The back shell of a toy's remote holds two AA cells and the infrared emitter.

- Datum, mm: x from the middle, y up from the base, z forward of the seam.
- Cells: up to 14.5 x 50.5, upright, one reversed. Contacts are 0.3 thick and 11.4 high: two 8.4 wide below, one 23.2 wide above, with 3 mm solder tags. Springs, 7.4 free, 1.75 N/mm, at the minus ends; press with at least 3 N.
- Door: 1.5 thick; one toe 3.6 wide at x 0 hooks 1.9 under the lower edge, and it slides 2.1 to free. Screw 2.3 x 12, waisted to 1.6 for 6.9, above the cells.
- Front shell: lip 0.75 high, 0.8 in from outside; bosses at x/y ±17.3/80.5 (to z −1) and 0/14 (to z 0), for 2.3 x 8 screws.
- Emitter: 5 mm, along y on the seam, flange at y 86.4; fingers push it inward.
- Depth behind the seam at most 22.
- 200,000 a year.

The cells decide the shape. Two at 14.8 mm pitch make a pocket 29.6 mm wide. Its length is 55.8 mm: a 50.5 mm cell, two plates and a 0.6 mm dimple leave 4.1 mm for the spring, which then presses with 3.3 x 1.75 = 5.8 N. A 49.2 mm cell still gets 3.5 N.

The shell is injection moulded in ABS, and the pocket opens straight back with its flat rim at z −16.4. Grooved rails hold the contacts against the end walls, and slots in the floor pass their tags. A low rib separates the cells.

A window at the lower end forms the ledge for the door's toe. The door's screw enters a slot, so that it can stay in the door while the door slides. Two shell screws sit in deep wells. The third is under the cells, where the door covers it.

Behind the emitter, a 1.9 mm floor hangs from the top wall on two cheeks, and takes a finger's push that glue alone would bear.

The model, in CadQuery:

```python
"""Remote rear."""

import math
import cadquery as cq

WALL = 1.5
DRAFT = 1.0
RIB_DRAFT, POST_DRAFT = 0.6, 0.9
LIP = WALL / 2  # height and width of the lip between two shells
FAR = 50  # beyond every shell
PILOT_D, CLEAR_D, WELL_D, WELL_TUBE_D = 1.8, 2.7, 5.2, 7.6
SPIGOT, STUB_D = 1.0, 4.4  # the end of a boss, which enters the opposite well
GRIP = [(0, -18.3, 18.3, 13.5, 15, 3.2), (12, -20, 20, 14.8, 15.6, 3.1), (26, -21.2, 21.2, 15.5, 15.8, 3), (40, -20.3, 20.3, 15.4, 15.8, 3),
        (51, -18.7, 18.7, 14.6, 15.4, 3), (60, -18.2, 18.2, 13.8, 14.8, 3)]
GRIP_ENDS = ((4, "flat"), None)
KEY_HEAD = [(48, -20, 20, 15.4, 14.4, 2.8), (58, -24, 24, 17, 15.4, 3), (64, -26.4, 26.4, 17.8, 15.8, 3), (70, -27.2, 27.2, 18, 16, 3),
            (77, -26.3, 26.3, 17.5, 16.6, 3), (83, -23.8, 23.8, 15.8, 16.2, 2.9), (91.5, -20, 20, 13.3, 14.2, 2.6)]
KEY_HEAD_ENDS = ((4.5, "dome"), (5, "dome"))
KEY_Y = 67.5
GRIP_PAD = [(27, 6.5, 0), (17, 7.5), (11.8, 15), (9.7, 26), (11.5, 37), (17, 46), (27, 50, 0)]
GRIP_GROOVES = [(14, 14.2), (21, 12.3), (28, 12), (35, 13.8)]  # y, and x of the inner end
REMOTE_CAP = [(0, 86.8), (10, 87), (18.5, 88, 0), (18.5, 95, 0)]
REMOTE_EAR = (6.5, 9.5)  # half height and half depth
LED_D = 5
DOOR_SCREW_L = 12
WAIST_L = 6.9
CELL_PITCH, BAY_L, BAY_DEEP, DOOR_T, TOE_W, DOOR_SLIDE = 14.8, 55.8, 14.8, 1.5, 3.6, 2.1
REMOTE_BAY = dict(cells=2, y=6, back=16.4, toes=(0,), block=[(17.5, 2.2, 3), (17.5, 65.2, 4), (7, 71.7, 4)],
                  contacts=[(-CELL_PITCH / 2, 0, 1), (CELL_PITCH / 2, 0, 1), (0, 1, 2)])
CONTACT_T = 0.3
CONTACT_W = 8.4
CONTACT_H = 11.4
TAG_W = 3
RAIL_GAP, RAIL_T, RAIL_LAP = CONTACT_T + 0.15, 0.95, 0.75  # the rails also keep a reversed cell off the plus contact
REMOTE_SCREWS = [(x, 80.5, -SPIGOT) for x in (17.3, -17.3)]
FLOOR_SCREW_Y = 14  # the third screw, under the cells
EMITTER_Y = 86.4
CRADLE_W, CRADLE_T, CRADLE_Z = LED_D + 1.1, 1.9, -0.9  # the emitter's cradle: between its cheeks, its floor, and its edge behind the leads and the lip


def tan(degrees):
    return math.tan(math.radians(degrees))


def both_ways(points):
    """A half outline and its mirror image."""
    return points + [(-p[0], *p[1:]) for p in reversed(points) if p[0]]


def flipped(points):
    return [(-p[0], *p[1:]) for p in points]


def shifted(points, x, y):
    return [(p[0] + x, p[1] + y, *p[2:]) for p in points]


def oblong(x0, x1, y0, y1, radius=0):
    return [(x0, y0, radius), (x1, y0, radius), (x1, y1, radius), (x0, y1, radius)]


def outline(points, grow=0.0, z=0.0):
    """A closed wire, grown outward. It runs smoothly through (x, y); (x, y, r) is a corner of that radius."""
    at = [cq.Vector(p[0], p[1], z) for p in points]
    turn = math.copysign(1, sum(a.x * b.y - a.y * b.x for a, b in zip(at, at[1:] + at[:1])))
    ways = [(b - a).normalized() for a, b in zip(at, at[1:] + at[:1])]
    stops = []
    for k, (p, spot) in enumerate(zip(points, at)):
        come, go = ways[k - 1], ways[k]
        mitre = (come + go).cross(cq.Vector(0, 0, turn)) * (1 / (1 + come.dot(go)))
        spot = spot + mitre * grow
        if len(p) > 2 and p[2]:
            convex = math.copysign(1, come.cross(go).z * turn)
            radius, half = max(p[2] + convex * grow, 0.15), math.acos(come.dot(go)) / 2
            crest = spot + (go - come).normalized() * (radius * (1 / math.cos(half) - 1))
            reach = radius * math.tan(half)
            stops.append((spot - come * reach, crest, spot + go * reach))
        else:
            stops.append((spot,) * (len(p) - 1))
    corners = [k for k, stop in enumerate(stops) if len(stop) > 1]
    edges = []
    for a, b in zip(corners, corners[1:] + [corners[0] + len(stops)]):
        if len(stops[a]) == 3:
            edges.append(cq.Edge.makeThreePointArc(*stops[a]))
        run = [stops[a][-1], *(stops[k % len(stops)][0] for k in range(a + 1, b + 1))]
        edges.append(cq.Edge.makeLine(*run) if len(run) == 2 else cq.Edge.makeSpline(run))
    return cq.Wire.assembleEdges(edges)


def prism(points, z0, z1, grow=0.0, draft=DRAFT, true_at=None):
    """An outline drawn from z0 to z1; it narrows that way by the draft, and has its size at true_at."""
    first = grow + (abs(true_at - z0) * tan(draft) if true_at is not None else 0)
    return cq.Solid.makeLoft([outline(points, first, z0), outline(points, first - abs(z1 - z0) * tan(draft), z1)], True)


def post(x, y, d, z0, z1, draft=0.0):
    """A round post of diameter d at z0, which narrows toward z1 by the draft."""
    foot, way, long = cq.Vector(x, y, z0), cq.Vector(0, 0, math.copysign(1, z1 - z0)), abs(z1 - z0)
    if draft:
        return cq.Solid.makeCone(d / 2, d / 2 - long * tan(draft), long, foot, way)
    return cq.Solid.makeCylinder(d / 2, long, foot, way)


def joined(first, *others):
    return first.fuse(*others) if others else first


def group(*shapes):
    return cq.Workplane("XY").newObject(list(shapes))


def section(y, x0, x1, depth, n, side, lean, tilt, past):
    """Half a superellipse of fullness n at height y. Its flanks lean in by the draft, and its plane is tilted likewise."""
    x, half, lean = (x0 + x1) / 2, (x1 - x0) / 2, min(lean * depth, 0.3 * (x1 - x0))
    turns = [k * math.pi / 200 for k in range(201)]
    rise = [math.sin(t) ** (2 / n) if 0 < k < 200 else 0 for k, t in enumerate(turns)]
    high = [(depth + past) * r - past for r in rise]
    fine = [(x + (half - lean * r) * math.copysign(abs(math.cos(t)) ** (2 / n), math.cos(t)), y + tilt * h, side * h) for t, r, h in zip(turns, rise, high)]
    run = [0]
    for a, b in zip(fine, fine[1:]):
        run.append(run[-1] + math.dist(a, b))
    points = [fine[0]]
    for k in range(1, 12):
        s = run[-1] * k / 12
        i = max(j for j, r in enumerate(run) if r <= s)
        points.append(tuple(a + (b - a) * (s - run[i]) / (run[i + 1] - run[i]) for a, b in zip(fine[i], fine[i + 1])))
    points = [cq.Vector(*p) for p in (*points, fine[-1])]
    ways = [cq.Vector(-lean, way * tilt * depth, way * side * depth).normalized() * (run[-1] / 12) for way in (1, -1)]
    arch = cq.Edge.makeSpline(points, tangents=ways, parameters=[float(k) for k in range(13)], scale=False)
    return cq.Wire.assembleEdges([arch, cq.Edge.makeLine(points[-1], points[0])])


def closed_end(row, depth, how):
    """Rows that close an end over that depth, as a dome or as a flat with an edge of that radius."""
    y, x0, x1, deep, n = row
    x, rows = (x0 + x1) / 2, []
    for f in (0.15, 0.3, 0.45, 0.6, 0.7, 0.8, 0.87, 0.93, 0.97):
        keep, edge = (f, 0) if how == "dome" else (1, abs(depth) * (1 - f))
        rows.append((y + depth * (1 - math.sqrt(1 - f * f)), x + (x0 - x) * keep + edge, x + (x1 - x) * keep - edge, deep * keep - edge, n))
    return rows


def even(rows, count):
    """Rows at even steps, on curves that pass through the given ones and never overshoot them."""
    steps = [math.hypot(b[0] - a[0], max(abs(v - u) for u, v in zip(a[1:4], b[1:4]))) for a, b in zip(rows, rows[1:])]
    rates = [[(v - u) / h for u, v in zip(a, b)] for a, b, h in zip(rows, rows[1:], steps)]
    slopes = [rates[0], *([2 * p * q / (p + q) if p * q > 0 else 0 for p, q in zip(a, b)] for a, b in zip(rates, rates[1:])), rates[-1]]
    out = []
    for i in range(count):
        s, k = i * sum(steps) / (count - 1), 0
        while k < len(steps) - 1 and s > steps[k]:
            s, k = s - steps[k], k + 1
        t, h = s / steps[k], steps[k]
        out.append([(1 + 2 * t) * (1 - t) ** 2 * a + t * (1 - t) ** 2 * h * p + t * t * (3 - 2 * t) * b + t * t * (t - 1) * h * q
                    for a, b, p, q in zip(rows[k], rows[k + 1], slopes[k], slopes[k + 1])])
    return out


def body(rows, ends, side, inset=0.0, past=0.0):
    """The half of a smooth body on that side, lofted upward through its rows. With inset it lies so far under the skin; it reaches past the parting plane by past."""
    rows = [(*r[:3], r[3] if side > 0 else r[4], r[5]) for r in rows]
    near = [(rows[max(k - 1, 0)], rows[min(k + 1, len(rows) - 1)]) for k in range(len(rows))]
    rows = [(r[0], *(r[i] + way * inset * math.hypot(1, (b[i] - a[i]) / (b[0] - a[0])) for i, way in ((1, 1), (2, -1), (3, -1))), r[4]) for r, (a, b) in zip(rows, near)]
    for way, how in zip((1, -1), ends):
        first, *rest = rows[::way]
        first = (first[0] + way * (inset if how else -abs(inset) / 2), *first[1:])
        rows = ((closed_end(first, way * max(how[0] - inset, 1), how[1]) if how else [first]) + rest)[::way]
    rows = even(rows, min(max(round((rows[-1][0] - rows[0][0]) / 3.5), 12), 22))
    near = [(rows[max(k - 1, 0)], rows[min(k + 1, len(rows) - 1)]) for k in range(len(rows))]
    steep = [min(math.hypot(1, max(abs(b[1] - a[1]), abs(b[2] - a[2])) / (b[0] - a[0])), 4) for a, b in near]
    tilts = [tan(1.2) * (1 - 2 * k / (len(rows) - 1)) for k in range(len(rows))]
    return cq.Solid.makeLoft([section(*r, side, tan(1.5) * s, t, past) for r, s, t in zip(rows, steep, tilts)])


def pad(skin, points, level):
    """A raised panel: what an outline cuts from a skin that stands proud. The outline has its size at the level of the skin."""
    return skin.intersect(prism(points, 3, -FAR, draft=2.0, true_at=-level))


def remote_body(side, inset=0.0, past=0.0):
    parts = [body(GRIP, GRIP_ENDS, side, inset, past), body(KEY_HEAD, KEY_HEAD_ENDS, side, inset, past)]
    return joined(*parts) if side > 0 else joined(*parts, bay_block(REMOTE_BAY, inset))


def remote_ear(x0, x1, r):
    """Half a round button on the x axis, stretched to an oval."""
    tall, deep = REMOTE_EAR
    oval = cq.Matrix([[1, 0, 0, 0], [0, 1, 0, KEY_Y + 2], [0, 0, deep / tall, 0], [0, 0, 0, 1]])
    face = cq.Face.makeFromWires(outline([(x0, 0, 0), (x0, r, 0), (x1 - 0.3, r - 0.3, 0.8), (x1, 0, 0)]))
    return cq.Solid.revolve(face, 180, cq.Vector(0, 0, 0), cq.Vector(-1, 0, 0)).transformGeometry(oval)


def remote_trim():
    """Ribbed grips, ears and cap."""
    grooves = [prism([(x, y - 1.1, 1), (30, y - 0.4, 0), (30, y + 1.8, 0), (x, y + 1.1, 1)], 1, -20, draft=-RIB_DRAFT, true_at=-6) for y, x in GRIP_GROOVES]
    grip = pad(body(GRIP, GRIP_ENDS, -1, -0.7), GRIP_PAD, 12).cut(*grooves)
    tall = REMOTE_EAR[0]
    trim = [grip, remote_ear(24, 27.7, tall), remote_ear(25, 29.3, tall / 2)]
    cap = pad(body(KEY_HEAD, KEY_HEAD_ENDS, -1, -0.5), both_ways(REMOTE_CAP), 10)
    return [*trim, *(part.mirror("YZ") for part in trim), cap]


def bay_block(bay, inset=0.0):
    """The flat back that holds a battery bay."""
    return prism(both_ways(bay["block"]), -2, inset - bay["back"], -inset)


def well_tubes(screws):
    return [post(x, y, WELL_TUBE_D, min(meet + SPIGOT, 0), -FAR, -POST_DRAFT) for x, y, meet in screws]


def wells(screws):
    """For each screw: the room for its head, the hole for its shank, and the socket for the opposite boss."""
    return [hole for x, y, meet in screws for hole in (
        post(x, y, WELL_D - 0.3, meet - WALL, -FAR, -POST_DRAFT),
        post(x, y, CLEAR_D, meet + 0.5, meet - WALL - 0.5),
        post(x, y, STUB_D + 0.25, meet, meet + SPIGOT + 1))]


def seam_slab(half, z0, z1):
    """The parting face of a front half, given a thickness."""
    faces = cq.Workplane(obj=half).faces("<Z").vals()
    return joined(*(cq.Solid.extrudeLinear(face.translate(cq.Vector(0, 0, z0)), cq.Vector(0, 0, z1 - z0)) for face in faces))


def rebate():
    return seam_slab(remote_body(1, WALL - LIP - 0.05), -LIP - 0.1, 0.5).cut(seam_slab(remote_body(1, WALL + 0.3), -2, 1))


def bore_y(d, y0, y1):
    bore = cq.Solid.makeCylinder(d / 2, y1 - y0, cq.Vector(0, y0, 0), cq.Vector(0, 1, 0))
    return bore.rotate(cq.Vector(0, 0, 0), cq.Vector(0, 1, 0), 30)


def cell_places(bay):
    return [(k - (bay["cells"] - 1) / 2) * CELL_PITCH for k in range(bay["cells"])]


def bay_outline(bay, radius=0.6):
    half = bay["cells"] * CELL_PITCH / 2
    return oblong(-half, half, bay["y"], bay["y"] + BAY_L, radius)


def bay_floor(bay):
    return BAY_DEEP - bay["back"]


def door_screw(bay):
    return 0, bay["y"] + BAY_L + 4.3


def bay_box(bay):
    """The bay's walls and floor, and the boss for the door's screw."""
    y, root, seat = door_screw(bay)[1], 0.8 - bay["back"], -bay["back"] - DOOR_T
    return [prism(bay_outline(bay), bay_floor(bay) + WALL, root, 1.3, -RIB_DRAFT),
            prism(oblong(-2.2, 2.2, y - 3.8, y + 2.2, 1.5), seat + DOOR_SCREW_L + 1.7, root, draft=-POST_DRAFT),
            prism(oblong(-2.6, 2.6, y - 3.6, y + DOOR_SLIDE + 2.4, 1.5), seat + WAIST_L + 1.2, root, draft=-POST_DRAFT)]


def at_end(bay, points, x, top):
    """An outline that was drawn on the bay's lower end, moved to x on either end."""
    return shifted(plan(points) if top else points, x, bay["y"] + top * BAY_L)


def bay_windows(bay):
    """The slots for the contacts' tags, and the windows that form the ledges for the door's toes."""
    floor, y0, slot = bay_floor(bay), bay["y"], oblong(-TAG_W / 2 - 0.15, TAG_W / 2 + 0.15, 0, 0.9)
    slots = [prism(at_end(bay, slot, x, top), floor - 0.3, floor + WALL + 4.5, draft=-RIB_DRAFT) for x in cell_places(bay) for top in (0, 1)]
    toes = [oblong(x - TOE_W / 2 - 0.2, x + TOE_W / 2 + 0.2, y0 - 2.2, y0 + 0.5) for x in bay["toes"]]
    return [*slots, *(prism(toe, WALL - bay["back"], floor + WALL + 1, draft=-RIB_DRAFT) for toe in toes)]


def bay_rails(bay):
    """Each contact slides down between two grooved rails, which hold it flat on the end wall."""
    floor, rails = bay_floor(bay), []
    for x, top, cells in bay["contacts"]:
        edge = (CONTACT_W + (cells - 1) * CELL_PITCH) / 2 + 0.07
        rail = [(edge, -1, 0), (edge + RAIL_T, -1, 0), (edge + RAIL_T, RAIL_GAP + RAIL_T, 0), (edge - RAIL_LAP, RAIL_GAP + RAIL_T, 0), (edge - RAIL_LAP, RAIL_GAP, 0), (edge, RAIL_GAP, 0)]
        rails += [prism(at_end(bay, points, x, top), floor + 1, floor - CONTACT_H + 1.5, draft=0.5, true_at=floor) for points in (rail, flipped(rail))]
    return rails


def screw_slot(bay):
    """The loosened screw hangs in it while the door slides off its toes."""
    y, half = door_screw(bay)[1], CLEAR_D / 2
    return prism(oblong(-half, half, y - half, y + DOOR_SLIDE + half, half - 0.15), WAIST_L - DOOR_T - bay["back"], -bay["back"] - 2, draft=-POST_DRAFT)


def bay_hollows(bay):
    """The pocket with its rails and a low rib between cells, its windows and the screw's hole."""
    floor, y0, y1 = bay_floor(bay), bay["y"], bay["y"] + BAY_L
    ribs = [prism(oblong(x - CELL_PITCH / 2 - 0.6, x - CELL_PITCH / 2 + 0.6, y0 + 16, y1 - 10), floor + 1, floor - 4) for x in cell_places(bay)[1:]]
    pocket = prism(bay_outline(bay), floor, -bay["back"] - 1, draft=-RIB_DRAFT).cut(*ribs, *bay_rails(bay))
    meet = WAIST_L - DOOR_T - bay["back"]
    pilot = post(*door_screw(bay), PILOT_D + 0.15, meet - 1, meet + DOOR_SCREW_L - WAIST_L + 0.7, POST_DRAFT)
    return [pocket, *bay_windows(bay), screw_slot(bay), pilot]


def plan(points):
    return [(p[0], -p[1], *p[2:]) for p in points]


def emitter_hole():
    return bore_y(LED_D + 0.1, 88, 94)


def emitter_cradle():
    """A floor under the emitter's flange, hung from the top wall on two cheeks. It takes a push on the emitter."""
    half, seat, top = CRADLE_W / 2, EMITTER_Y - 0.03, KEY_HEAD[-1][0]
    return prism(both_ways([(half + WALL, seat - CRADLE_T, 1.5), (half + WALL, top, 0), (half, top, 0), (half, seat, 0.25)]), CRADLE_Z, -KEY_HEAD[-1][4] - WALL, draft=-RIB_DRAFT)


def make_remote_rear():
    hollow = remote_body(-1, WALL, 1.5).cut(*well_tubes(REMOTE_SCREWS), emitter_cradle())
    return (
        cq.Workplane(obj=remote_body(-1))
        .union(group(*remote_trim()))
        .cut(group(hollow))
        .union(group(*bay_box(REMOTE_BAY)))
        .cut(group(rebate()))
        .cut(group(emitter_hole(), *wells(REMOTE_SCREWS), *bay_hollows(REMOTE_BAY), post(0, FLOOR_SCREW_Y, CLEAR_D, -3, 1)))
    )


result = make_remote_rear()
```
